- Job: back the foot of a robot's rear corner post from outside, and keep the floor's edge from sliding out past it.
- Datum: the post's hole line, heights from the table.
- Post: a 1 mm steel leg from 5 mm in front of the line to 7 mm behind it, starting at height 21. M3 screws at heights 28 and 41.
- Floor: its edge is flush with the post's outer face, from height 12 to 21, and ends 7 mm behind the line.
- A clear side wall in the same plane is cut out round the foot. Its edges are 5 mm in front of the line and at height 46.
- Sideways push from the floor: up to 40 N.
- Dry indoor use; two needed a year, one per side.

A flat plate can do both jobs, so this is 1 mm steel, laser cut and painted, with no bend. That lets one piece serve left and right.

Two 4 mm holes take the post's screws. The lower edge is at height 17 and so laps 4 mm over the floor's edge. The floor's push acts about 6 mm below the lower screw's head. The plate is 22 mm wide there, but post and floor end 7 mm behind the hole line, so only the front 11.5 mm counts: 40 × 6.2 / (11.5 × 1² / 6) = 129 MPa, which mild steel stands, as even the softest sheet yields at about 140 MPa.

The front edge is 4.5 mm ahead of the hole line and the top at height 45, which leaves 0.5 and 1 mm to the wall's cut-out. To the rear the plate reaches 18.5 mm and has a third 4 mm hole. Corners are rounded, since hands reach here.

CAD program (CadQuery, mm):

```python
"""Foot gusset. x runs to the rear from the post's hole line."""

import cadquery as cq

PITCH = 10
HOLE = 4
STEEL = 1
LEG, GAUGE = 12, 7  # an angle's leg, and its hole line from the outer corner
TOP = 278
FLOOR_Z, FLOOR_T = 12, 9
FLOOR_TOP = FLOOR_Z + FLOOR_T
RAIL_Z = TOP - GAUGE  # the posts' top hole
FOOT_Z = FLOOR_TOP + GAUGE  # and their lowest
GUSSET_BOLTS_Z, GUSSET_LOW, GUSSET_REACH, GUSSET_EYE = (FOOT_Z, RAIL_Z - 23 * PITCH), 17, 19, (12, 31)  # on the rear posts' feet
GUSSET_TOP = GUSSET_BOLTS_Z[1] + 4

front = GAUGE - LEG + 0.5
holes = (
    cq.Workplane("XY")
    .pushPoints([*((0, z) for z in GUSSET_BOLTS_Z), GUSSET_EYE])
    .circle(HOLE / 2)
    .extrude(STEEL)
)
result = (
    cq.Workplane("XY")
    .polyline([
        (front, GUSSET_LOW),
        (GUSSET_REACH - 3, GUSSET_LOW),
        (GUSSET_REACH, GUSSET_EYE[1] + 2),
        (GAUGE + 1, GUSSET_TOP),
        (front, GUSSET_TOP),
    ])
    .close()
    .extrude(STEEL)
    .edges("|Z and (not >X)")
    .fillet(3)
    .edges("|Z and >X")
    .fillet(6)
    .cut(holes)
)
```
